A clear plastic guard arches over a turning chuck and hinges on a bar at one side. Leaning on it must not push the plastic into the jaws, so it needs backing hoops, two to a guard.

Seen along the spindle, with its axis as the datum:

- The shell covers the upper half at an inner radius of 195 mm.
- The jaws sweep a radius of up to 170 mm.
- The hinge bar is 20 mm square, centred 185 mm to the side and 12 mm below the axis. It has upright 8.1 mm through holes, one for each hoop, which is set in it with retaining compound so that it can't turn or lift out.
- A hand leans on the top with 100 N, shared by both hoops.
- The view of the chuck should stay open, and coolant or resin cleaner must not rust the hoop.
- Two guards per machine, 12 machines a year.

The hinge bar offers an 8.1 mm hole, so an 8 mm rod fits it without any fitting. I bend it from stainless 304, which needs no paint and hides little of the chuck.

The rod makes a half circle of 185 mm radius, right above the hole. One end carries on straight for 22 mm, through the bar and flush with its underside. The other end stays free, so the guard can swing open.

With 50 N on top, the root sees 50 N × 185 mm = 9.3 N m, or 184 MPa, just inside the proof stress of soft 304. The top gives way by about 6 mm. The hoop's inside is at 181 mm, 11 mm off the jaws, so it stays clear. A 6 mm gap to the shell keeps the two from rubbing.

The model, in OpenSCAD:

```openscad
// Guard rim.

$fn = 96;

eps = 0.01;

GUARD_R = 195;
GUARD_ROD = 8;
GUARD_BAR = 20;
GUARD_HINGE = [GUARD_R - GUARD_BAR / 2, -12];
GUARD_SKIRT = GUARD_BAR / 2 - GUARD_HINGE[1];


module rod(d, z0, z1) {
    translate([0, 0, min(z0, z1)])
        cylinder(d = d, h = abs(z1 - z0));
}


module guard_rim() {
    rotate_extrude(angle = 180, $fn = 360)
        translate([GUARD_HINGE[0], 0])
            circle(d = GUARD_ROD, $fn = 96);

    translate([GUARD_HINGE[0], 0, 0])
        rotate([90, 0, 0])
            rod(GUARD_ROD, -eps, GUARD_SKIRT);
}


guard_rim();
```
